Below the fender of a tracked site robot, a 4 mm guard plate shields the front of each track, and this piece hangs that plate from the fender's skirt. Measured back from the robot's front and up from the ground, the 4 mm skirt ends at 385 mm and has two 9 mm holes at (190, 405) and (190, 435) mm. The guard's two M6 screws lie at (190, 211) and (190, 239), 10 mm long under the head. The guard itself reaches from 170 to 345 mm back and from 195 to 255 mm up. The track runs 11 mm inboard of the skirt's outer face, so below the skirt nothing may stand inward of that face. Expect mud, rain and sideways knocks of 200 N at the guard; 60 pieces a year.

Skirt and guard are parallel, so a straight flat strip on the skirt's outer face joins them and leaves the track's space free. It is laser cut from S235, 50 mm wide and 270 mm long, with 5 mm corners.

The worst knock lands on the guard's lower rear corner, 210 mm below the lower bolt and 155 mm behind it. It bends the strip by 200 N x 210 mm = 42 N m and twists it by 200 N x 155 mm = 31 N m. The bolt's hole leaves 41 mm of width, so at 6 mm thick the section modulus is 41 x 6² / 6 = 246 mm³, which gives 171 MPa. The twist adds a shear stress of about 31,000 / (0.30 x 41 x 6²) = 70 MPa. Together that is √(171² + 3 x 70²) = 209 MPa, nine tenths of the steel's yield of 235 MPa: the strip holds, with little to spare.

The same 6 mm is enough for M6 threads cut straight into the plate. A 10 mm screw through the 4 mm guard fills them and ends flush, so no nut or screw end reaches toward the track. The upper holes are 9 mm, for M8 bolts through the skirt. Tumbling takes off the sharp edges before powder coating.

The model, in CadQuery:

```python
"""Guard post, laid flat: x runs back from the robot's front, y up from the ground, z through the thickness."""

import cadquery as cq

CLEAR = {3: 3.4, 4: 4.5, 5: 5.5, 6: 6.6, 8: 9, 10: 11, 12: 13.5, 16: 17.5}
SKIRT_BOTTOM = 385
GUARD_X = 190
GUARD_Z = 225
POST_THICK = 6


def guard_holes():
    return [(GUARD_X, z) for z in (SKIRT_BOTTOM + 20, SKIRT_BOTTOM + 50)]


def guard_screws():
    return [(GUARD_X, GUARD_Z + z) for z in (-14, 14)]


bottom, top = GUARD_Z - 45, SKIRT_BOTTOM + 65

result = (
    cq.Workplane("XY")
    .center(GUARD_X, (bottom + top) / 2)
    .rect(50, top - bottom)
    .extrude(POST_THICK)
    .edges("|Z")
    .fillet(5)
    .faces(">Z")
    .workplane(origin=(0, 0, POST_THICK))
    .pushPoints(guard_holes())
    .hole(CLEAR[8])
    .pushPoints(guard_screws())
    .hole(6)  # M6 thread, through
)
```
